A quadcopter's body is two 2 mm plates, 46 mm apart, and this piece closes one long side against dust and splashes; it carries no flight load. From the body's centre, the plates' edge runs through (121, ±91), (123, ±74), (138, ±51) and (153.5, ±26) mm with rounded corners, and ends at arm brackets 42 mm wide that point out at 45°. Posts of 6 mm stand at (141, ±33), both plates have 3.4 mm holes at (117.7, ±80), and a leg socket between the posts reaches out to x = 151.3 at the floor in its middle and to 138.3 at its wings, which end at y = ±30.5, and leans inward by 16° as it rises; 240 are needed a year.

The wall only has to follow a bent edge and stay put, so I print it in PA12: 240 a year don't pay for a mould, and the locating features cost no extra work.

It is a 2 mm band just inside the plates' edge, with 0.3 mm to each bracket. At 45.7 mm it is 0.3 mm lower than the gap, so the plates clamp on their posts and not on the plastic.

No screws are needed. Two eyes with 6.6 mm bores slip over the posts. They start 18 mm up, because lower down they would meet the leg socket. Near each end a 3 mm peg on a 6 mm rib runs the full height and stands 1.7 mm out at both edges, into the plates' 3.4 mm holes. Closing the upper plate traps the wall.

The part in build123d (millimetres):

```python
"""Side wall."""

import functools
import math
from build123d import *

PRINT_GAP = 0.3
PLATE = 2
ROOM = 46  # between the plates
WALL = 2
WALL_H = ROOM - PRINT_GAP
FRONT_Y, BACK_Y = -128, 144
FRONT_SCALLOP = [(55, FRONT_Y), (64, -121), (77, -117.5)]
SIDE_BULGE = [(123, 74), (138, 51), (153.5, 26)]
OUTLINE_R = 6
POST_D = 6
WALL_POST_AT = (141, 33)
EYE_D, EYE_FROM = 10, 18
PEG_D, PEG_BOSS = 3, 6
SIDE_PEGS = [(117.7, 80), (117.7, -80)]
ROOT_W = 42
PLATE_ROOT_TO, WALL_MEETS = 161.5, 150
PIVOT_R = 180
DRAWER_W = 106
BASE = (Align.CENTER, Align.CENTER, Align.MIN)
UP = (0, 0, 1)


def polar(r, angle, t=0):
    """The point r along a direction and t to the left of it."""
    c, s = math.cos(math.radians(angle)), math.sin(math.radians(angle))
    return (r * c - t * s, r * s + t * c)


def at_z(points, z):
    return [(x, y, z) for x, y in points]


def boss(d, places, way, length, mode=Mode.ADD):
    with Locations(*[Plane(origin=p, z_dir=way).location for p in places]):
        Cylinder(d / 2, length, align=BASE, mode=mode)


def drill(d, places, way, depth):
    boss(d, places, way, depth, Mode.SUBTRACT)


def block(xs, ys, zs, mode=Mode.ADD):
    with Locations(tuple(sum(v) / 2 for v in (xs, ys, zs))):
        Box(*(abs(b - a) for a, b in (xs, ys, zs)), mode=mode)


def span(width):
    return (-width / 2, width / 2)


def nearest(sketch, points):
    return [sketch.vertices().sort_by_distance((x, y, 0))[0] for x, y in points]


@functools.cache
def body_outline():
    t = ROOT_W / 2
    front = [*FRONT_SCALLOP, polar(WALL_MEETS, -45, -t), polar(PLATE_ROOT_TO, -45, -t), polar(PLATE_ROOT_TO, -45, t), polar(WALL_MEETS, -45, t)]
    side = [(x, -y) for x, y in SIDE_BULGE] + SIDE_BULGE[::-1]
    back = [polar(WALL_MEETS, 45, -t), polar(PLATE_ROOT_TO, 45, -t), polar(PLATE_ROOT_TO, 45, t)]
    right = front + side + back
    left = [(-x, y) for x, y in reversed(right)]
    both = lambda points: [(s * x, y) for s in (1, -1) for x, y in points]
    with BuildSketch() as plan:
        with BuildLine():
            Polyline(*left, *right)
            ThreePointArc(right[-1], (0, BACK_Y), left[0])
        make_face()
        fillet(nearest(plan, both([front[2], side[0], side[-1]])), 4 * OUTLINE_R)
        fillet(nearest(plan, both([front[1], front[3], front[6], back[0], *side[1:-1]])), OUTLINE_R)
        fillet(nearest(plan, both([front[4], front[5], back[1], back[2]])), OUTLINE_R / 2)
    return plan.sketch


@functools.cache
def wall_plan():
    """The band inside the plates' edge, clear of the root brackets."""
    edge = body_outline()
    with BuildSketch() as band:
        add(edge)
        add(Face(edge.wire().offset_2d(-WALL)), mode=Mode.SUBTRACT)
        with PolarLocations(PIVOT_R - ROOT_W / 2, 4, 45):
            Rectangle(2 * ROOT_W, ROOT_W + 2 * PRINT_GAP, mode=Mode.SUBTRACT)
        with Locations((0, FRONT_Y)):
            Rectangle(DRAWER_W + 2 * PRINT_GAP, 4 * WALL, mode=Mode.SUBTRACT)
    return band.sketch


def wall_near(x, y):
    return wall_plan().faces().sort_by_distance((x, y, 0))[0]


def lugs(points, d, angle):
    """Round-ended lugs that reach from the wall, which lies at that angle from each point."""
    with BuildSketch() as plan:
        for x, y in points:
            dx, dy = polar(d, math.copysign(angle, y))
            add(SlotCenterPoint((x + dx, y + dy), (x, y), d, mode=Mode.PRIVATE))
        add(body_outline(), mode=Mode.INTERSECT)
    return plan.sketch


def pegs(points, angle):
    extrude(lugs(points, PEG_BOSS, angle), amount=WALL_H, dir=UP)
    boss(PEG_D, at_z(points, 0.3 - PLATE), UP, WALL_H + 2 * (PLATE - 0.3))


x, y = WALL_POST_AT
with BuildPart() as wall:
    extrude(lugs([(x, y), (x, -y)], EYE_D, 32), amount=WALL_H, dir=UP)
    block((0, 2 * x), span(4 * y), (0, EYE_FROM), Mode.SUBTRACT)  # the eyes stand above the leg socket's wings
    extrude(wall_near(SIDE_BULGE[-1][0], 0), amount=WALL_H, dir=UP)
    pegs(SIDE_PEGS, 0)
    drill(POST_D + 2 * PRINT_GAP, [(x, y, 0), (x, -y, 0)], UP, WALL_H)

result = wall.part
```
